A sensor reads the steering angle of a loader from a magnet that must turn exactly on the hinge axis. That spot is taken by an M20 bolt head, 12.5 mm high, on top of the hinge pin's cap. Two posts, 16 mm in diameter and 16 mm tall, stand on the cap 55 mm to each side of the axis, each with an M8 bolt through it. The magnet is a disc of 28 × 4 mm, and the sensor's 44 mm barrel ends 4 mm above it. Design what carries the magnet across the posts. There is no load beyond vibration, but it lies in spray and dust. 150 are wanted a year.

Steel round the magnet would draw off its field, so the bar is aluminium, 5052-H32, which also stands the wet without paint.

It is 4 mm thick, the same as the magnet, which is glued into a 28.2 mm hole and ends flush on both faces. The posts hold the bar 3.5 mm above the bolt head. Round the magnet the bar widens to 44 mm and leaves 7.9 mm of metal; toward the posts it narrows to 22 mm ends with 8.4 mm holes. The M8 heads stand outside the sensor's barrel, so they can rise above the bar without touching it.

Laser cutting makes the outline and all three holes in one pass, which keeps the magnet centred between the bolts. After that it only needs deburring.

The model, in build123d:

```python
"""Marker bar. Bridges the upper pin's bolt on two posts, and holds the angle sensor's magnet on the hinge's axis"""

import math
from build123d import *

MARKER_PCD = 110
MAGNET_D = 28
MAGNET_T = 4


def trace(corners, closed=True):
    """Lines and arcs through corners: (x, y), (x, y, fillet radius), or (centre, radius) to pass round that circle counter-clockwise."""
    hubs = [(Vector(*c[0]), c[1]) if isinstance(c[0], tuple) else (Vector(*c[:2]), 0) for c in corners]
    runs, edges = [], []
    for (a, ra), (b, rb) in zip(hubs, hubs[1:] + hubs[:closed]):
        way = (b - a).normalized().rotate(Axis.Z, math.degrees(math.asin((ra - rb) / (b - a).length)))
        right = Vector(way.Y, -way.X)
        runs.append([a + right * ra, b + right * rb, way])
    for k in range(not closed, len(runs)):
        before, after = runs[k - 1], runs[k]
        if len(corners[k]) == 3:
            back = corners[k][2] * math.tan(math.radians(before[2].get_angle(after[2])) / 2)
            before[1], after[0] = before[1] - before[2] * back, after[0] + after[2] * back
    for k, (start, end, way) in enumerate(runs):
        edges.append(Edge.make_line(start, end))
        if (closed or k < len(runs) - 1) and (runs[(k + 1) % len(runs)][0] - end).length > 1e-6:
            edges.append(Edge.make_tangent_arc(end, way, runs[(k + 1) % len(runs)][0]))
    return Wire(edges)


def outline(corners, plane=Plane.XY):
    """The face within those corners."""
    face = Face(trace(corners))
    return plane.from_local_coords(face if face.normal_at().Z > 0 else -face)


with BuildPart() as part:
    extrude(outline([((-MARKER_PCD / 2, 0), 11), ((0, 0), 22), ((MARKER_PCD / 2, 0), 11), ((0, 0), 22)]), MAGNET_T)
    Hole(MAGNET_D / 2 + 0.1)
    with PolarLocations(MARKER_PCD / 2, 2):
        Hole(8.4 / 2)

result = part.part
```
